This plate joins a robot's mast to its turning reducer. Datum: the turn axis, y forward.

Below, the reducer's 100 pilot enters it by 3, with eight M6 on an 82 circle from 22.5° and a 6 mm dowel at (0, 41). An M8 stop stud hangs at (75, -53). Cables rise in a 26 tube on the axis. On top sits a 74 flange, with four M4 on a 62 circle at 45°.

The mast's two 12 thick feet stand at x ±86, with M6 threads in their undersides at y -205, -250 and -295. The right foot has 6 mm dowels at y -228 and -272. The feet's spacing varies by 1 either way.

The mast tilts the plate with 90 N m at rest, 300 in an emergency stop. Lean at rest: 2 mm per metre. Swing radius: 340. Ten a year.

Stiffness sets the thickness. At 196 wide and 20 thick, 90 N m over the 145 between reducer and mast tilts the mast 1.5 mm per metre; 12 mm plate would give nearly 7. Stress in an emergency stop is about 300 N m / 13,070 mm³ = 23 MPa, and up to three times as much beside a hole, 69 MPa; 6061-T6 yields at about 240.

The outline is laser cut from 6061 and narrows toward the front. The 3 deep pilot recess, the slots and the seats of the screws are then milled, and the dowel holes reamed.

The reducer's screw heads sink 7 into the top, so the 74 flange can overlap them. The mast's screws enter from below, sunk likewise, to clear what lies underneath. On the right the holes are round, with reamed dowel holes. On the left they are slots with 3 of travel, which take up the varying spacing.

CAD program (CadQuery, mm):

```python
"""Turn plate. Its z is measured from the floor: the underside lies at 336, the top at 356."""

import math
import cadquery as cq

CLEARANCE, COUNTERBORE = 6.6, 11  # of the M6 screws
PIN_TIGHT = 5.98
PIN_FREE = 6.02


def ring(diameter, count, start=0):
    angles = [math.radians(start + 360 * k / count) for k in range(count)]
    return [(diameter / 2 * math.cos(a), diameter / 2 * math.sin(a)) for a in angles]


LEAD_IN = 0.5  # at the mouth of a pilot's bore
REDUCER_Z = 315
TURN_Z = REDUCER_Z + 21
TURN_T = 20
TURN_RANGE = 170
OUTPUT_D = 100
OUTPUT_SUNK = 3
TURN_STOP_D = 16
TURN_STOP_AT = -35
TURN_STOP_PCD = TURN_STOP_D / math.sin(math.radians(180 - TURN_RANGE) / 2)
TURN_LUG = ring(TURN_STOP_PCD, 1, TURN_STOP_AT)
OUTPUT_GRIP = 10
OUTPUT_SCREWS = ring(82, 8, 22.5)
OUTPUT_PIN = ring(82, 1, 90)[0]
TUBE_FOOT_SCREWS = ring(62, 4, 45)
TUBE_FOOT_TAP_D, TUBE_FOOT_TAP_DEPTH = 4, 11
MAST_BACK = 50  # the mast stands so far back; the places of its screws and dowels below are given before this shift
COLUMN_W = 160
GUSSET_T, GUSSET_FLOAT = 12, 3  # the gussets are the mast's feet: one is dowelled; the other's screws stand in slots, which take the 1 either way of their spacing
GUSSET_X = (COLUMN_W + GUSSET_T) / 2
GUSSET_GRIP = 13
GUSSET_FOOT_SCREWS = [(GUSSET_X, y - MAST_BACK) for y in (-155, -200, -245)]
GUSSET_PINS = [(GUSSET_X, y - MAST_BACK) for y in (-178, -222)]

underside = cq.Workplane("XY", origin=(0, 0, TURN_Z))
top = cq.Workplane("XY", origin=(0, 0, TURN_Z + TURN_T))

half, back = COLUMN_W / 2 + GUSSET_T + 6, -262 - MAST_BACK
plate = (
    underside.polyline([(-half, back), (half, back), (half, -30), (50, 65), (-50, 65), (-half, -30)])
    .close()
    .extrude(TURN_T)
    .edges("|Z")
    .fillet(15)
)

# The bore for the output's spigot, with 0.1 of play
plate = plate.copyWorkplane(underside).pushPoints([(0, 0)]).circle((OUTPUT_D + 0.1) / 2).cutBlind(OUTPUT_SUNK)
plate = plate.faces("<Z").edges(cq.selectors.RadiusNthSelector(-1)).chamfer(LEAD_IN)
plate = plate.copyWorkplane(top).pushPoints([(0, 0)]).hole(26.2)

# The output's dowel hole, drilled upwards from the floor of that bore
output_face = cq.Workplane(cq.Plane((*OUTPUT_PIN, TURN_Z + OUTPUT_SUNK), (1, 0, 0), (0, 0, -1)))
plate = plate.copyWorkplane(output_face).pushPoints([(0, 0)]).cskHole(PIN_TIGHT, PIN_TIGHT + 2 * LEAD_IN, 90)

plate = plate.copyWorkplane(top).pushPoints(TURN_LUG).hole(8)
plate = (
    plate.copyWorkplane(top)
    .pushPoints(OUTPUT_SCREWS)
    .cboreHole(CLEARANCE, COUNTERBORE, TURN_T - OUTPUT_SUNK - OUTPUT_GRIP)
)
plate = plate.copyWorkplane(top).pushPoints(TUBE_FOOT_SCREWS).hole(TUBE_FOOT_TAP_D, TUBE_FOOT_TAP_DEPTH)

# The dowelled gusset
sunk = TURN_T - GUSSET_GRIP
plate = plate.copyWorkplane(top).pushPoints(GUSSET_FOOT_SCREWS).hole(CLEARANCE)
plate = plate.copyWorkplane(underside).pushPoints(GUSSET_FOOT_SCREWS).circle(COUNTERBORE / 2).cutBlind(sunk)
plate = plate.copyWorkplane(top).pushPoints(GUSSET_PINS).cskHole(PIN_FREE, PIN_FREE + 2 * LEAD_IN, 90)

# The floating gusset: slots that lie along x
floating = [(-x, y) for x, y in GUSSET_FOOT_SCREWS]
plate = (
    plate.copyWorkplane(underside)
    .pushPoints(floating)
    .slot2D(GUSSET_FLOAT + CLEARANCE, CLEARANCE)
    .cutBlind(TURN_T)
)
plate = (
    plate.copyWorkplane(underside)
    .pushPoints(floating)
    .slot2D(GUSSET_FLOAT + COUNTERBORE, COUNTERBORE)
    .cutBlind(sunk)
)

result = plate
```
